Please design the piece between a feed gearbox and the end plate of a milling machine's bed. It closes the gear chamber, centres the gearbox on the feed screw and carries one bearing of the worm wheel's shaft.

Datum: the end plate's outer face, on the screw's axis, positive toward the gearbox.
- End plate: 40 mm bore; another part fills it up to −7 mm.
- Gearbox housing: face at 14 mm, 52 mm bore, outline 45 mm from the axis on three sides and 60 mm on the fourth, with 20 mm cut off the two corners away from that side.
- Four M6 screws at ±27, ±27 mm run from the end plate into the housing.
- Sealed bearing 6805 (25 × 37 × 7) lies from 13 to 20 mm. The shaft ends at 12 mm, and a 16 mm screw passes through.

The wheel loads its two bearings with up to 200 N radially and 50 N axially, at 155 rpm. The chamber holds grease. 40 a year.

Two centrings and a bearing seat have to share one axis; the loads are small. I mill the piece from C45 and blacken it.

The 14 mm plate is an octagon 90 mm across, which stays inside the housing's outline. On the gearbox side, a 51.92 mm spigot enters the 52 mm bore by 6 mm. The bearing's 37 mm seat is sunk 7 mm from the spigot's end, which leaves a wall of 7.5 mm around it. Spigot and seat are cut in one set-up, since any error between them would shift the wheel against the worm.

The part is then turned over for the 39.9 mm pilot. It is 3 mm long, so 4 mm remain to the part already in the end plate's bore.

A 31 mm hole runs through. It leaves a 3 mm ledge that holds the bearing's outer ring and stays clear of the turning inner ring. The four 6.6 mm holes let the long screws pass, so the flange needs no threads.

CAD program (CadQuery, mm):

```python
"""Gearbox flange."""

import cadquery as cq

CLEAR = {3: 3.4, 4: 4.5, 5: 5.5, 6: 6.6, 8: 9, 10: 11, 12: 13.5}
LEAD_IN = 0.5
HUB_BEARING = (25, 37, 7)
END_PILOT = 40
BOX_HALF = 45
BOX_CORNER = 20
FLANGE_T = 14
BOX_SCREWS = [(u, v) for u in (-27, 27) for v in (-27, 27)]
CHAMBER_D = 52
FLANGE_SPIGOT = 6
FLANGE_PILOT = 3
HUB_CLEAR = 31


def cut_corners(x0, x1, y0, y1, corner):
    """A rectangle with its four corners cut at 45 degrees."""
    return [(x0 + corner, y0), (x1 - corner, y0), (x1, y0 + corner), (x1, y1 - corner), (x1 - corner, y1), (x0 + corner, y1), (x0, y1 - corner), (x0, y0 + corner)]


OCTAGON = cut_corners(-BOX_HALF, BOX_HALF, -BOX_HALF, BOX_HALF, BOX_CORNER)
FLANGE_NOSE, FLANGE_TAIL = CHAMBER_D - 0.08, END_PILOT - 0.1

flange = cq.Workplane("XY").polyline(OCTAGON).close().extrude(FLANGE_T)

flange = (
    flange.faces(">Z").workplane(origin=(0, 0, 0))
    .circle(FLANGE_NOSE / 2).extrude(FLANGE_SPIGOT)
    .faces(">Z").edges().chamfer(LEAD_IN)
)
flange = (
    flange.faces("<Z").workplane(origin=(0, 0, 0))
    .circle(FLANGE_TAIL / 2).extrude(FLANGE_PILOT)
    .faces("<Z").edges().chamfer(LEAD_IN)
)

flange = (
    flange.faces(">Z").workplane(origin=(0, 0, 0))
    .cboreHole(HUB_CLEAR, HUB_BEARING[1], HUB_BEARING[2])
    .faces(">Z").edges(cq.selectors.RadiusNthSelector(0)).chamfer(LEAD_IN)
)

flange = (
    flange.copyWorkplane(cq.Workplane("XY"))
    .pushPoints(BOX_SCREWS).circle(CLEAR[6] / 2).cutBlind(FLANGE_T)
)

result = flange
```
